- Joins a welded gripper frame to a robot's tool flange.
- Datum: centre of the flange face; z down.
- Flange: ISO 9409-1-160-6-M10, 236 mm across. Six M10 threads on a 160 mm circle, the first on x; a pilot recess 100 mm across and 6 deep; a 10 mm dowel on the same circle, 30° anticlockwise from x as seen from above, standing out 10 mm.
- Frame: two upright plates, 140 × 20 mm, with top ends at z = 20 and middles at y = ±110. Each has four M8 threads at x = ±13 and ±39.
- A 28 mm bundle of hoses passes down the axis.
- The plate turns beside the wrist: stay within 145 mm radius.
- Load: 160 kg, and up to 1.2 kN m of tilt at full swing.
- 400 a year; grippers are exchanged on site.

The seat must be flat and true, which a welded frame is not. So this is a loose piece, milled from 6061-T6 plate and screwed to the frame afterwards.

The body is 190 × 240 × 20 mm. As a full rectangle its corners would sweep 153 mm and strike the wrist; cut off by 20 mm, they stay within 142. A spigot 5 mm high and 99.85 mm across centres it in the flange. The dowel's hole is blind, so a loose dowel cannot drop out.

Eight M8 screws go down into the frame, their heads sunk 9 mm to lie below the flange face. Tilt across the two uprights puts 1.2 kN m / 0.22 m = 5.5 kN on four of them; tilt along the uprights' width is worse, with about 2.8 kN on each outermost screw. A 52 mm bore passes the hoses.

The part in build123d (millimetres):

```python
"""Head plate. Screwed to the welded frame, so that no weld warps the seat of the tool flange.
The origin is the brief's datum, but z points up here: the body lies from z = -20 to 0, with the spigot above it."""

import math
from collections import namedtuple
from build123d import *

Thread = namedtuple("Thread", "pitch drill clear head sunk key")
METRIC = {3: Thread(0.5, 2.5, 3.4, 5.5, 6.5, 2.5), 4: Thread(0.7, 3.3, 4.5, 7, 8, 3), 5: Thread(0.8, 4.2, 5.5, 8.5, 10, 4),
          6: Thread(1, 5, 6.6, 10, 11, 5), 8: Thread(1.25, 6.8, 9, 13, 14, 6), 10: Thread(1.5, 8.5, 11, 16, 18, 8),
          12: Thread(1.75, 10.2, 13.5, 18, 20, 10), 16: Thread(2, 14, 17.5, 24, 26, 14), 20: Thread(2.5, 17.5, 22, 30, 33, 17),
          24: Thread(3, 21, 26, 36, 40, 19)}
Ring = namedtuple("Ring", "count size pcd start")      # a circle of screws
TOOL_BORE = 52
ISO_RING, ISO_PILOT, ISO_PIN = Ring(6, 10, 160, 0), 100, 10             # ISO 9409-1-160-6-M10
HEAD, HEAD_CORNER = (190, 240, 20), 20       # the corners are cut to pass beside the wrist
COLUMN = (140, 20)
COLUMN_MID = (HEAD[1] - COLUMN[1]) / 2
HEAD_SCREW_X, M8_SUNK = (-39, -13, 13, 39), 9


def under(x, y, z):
    return Plane((x, y, z), x_dir=(1, 0, 0), z_dir=(0, 0, -1))


def polar(radius, angle):
    return radius * math.cos(math.radians(angle)), radius * math.sin(math.radians(angle))


def around(ring):
    return PolarLocations(ring.pcd / 2, ring.count, ring.start)


ON_FLOOR = (Align.CENTER, Align.CENTER, Align.MIN)


def turned(profile):
    """A body of revolution about z through points (diameter, z); a third number rounds the corner."""
    section = Face(Wire.make_polygon([(d / 2, 0, z) for d, z, *_ in profile]))
    for d, z, radius in (corner for corner in profile if len(corner) == 3):
        section = section.fillet_2d(radius, [section.vertices().sort_by_distance((d / 2, 0, z))[0]])
    return Solid.revolve(section, 360, Axis.Z)


def counterbored(size, sunk, depth, above=0):
    t = METRIC[size]
    add(turned([(0, above), (t.sunk, above), (t.sunk, -sunk), (t.clear, -sunk), (t.clear, -depth), (0, -depth)]), mode=Mode.SUBTRACT)


ISO_PIN_AT = polar(ISO_RING.pcd / 2, 30)
REGISTER_PLAY = 0.15            # taken off the diameter of a spigot that slides into a large, milled bore

with BuildPart() as plate:
    with Locations(under(0, 0, 0)):
        Box(*HEAD, align=ON_FLOOR)
    chamfer(plate.edges().filter_by(Axis.Z), HEAD_CORNER)
    Cylinder((ISO_PILOT - REGISTER_PLAY) / 2, 5, align=ON_FLOOR)
    Hole(TOOL_BORE / 2)
    with around(ISO_RING):
        Hole(METRIC[ISO_RING.size].clear / 2)
    with Locations(ISO_PIN_AT):
        add(turned([(0, 0), (ISO_PIN + 0.1, 0), (ISO_PIN + 0.1, -11), (0, -14)]), mode=Mode.SUBTRACT)      # blind: the dowel is shut in
    with Locations(*((x, side * COLUMN_MID) for x in HEAD_SCREW_X for side in (-1, 1))):
        counterbored(8, M8_SUNK, HEAD[2])

result = plate.part
```
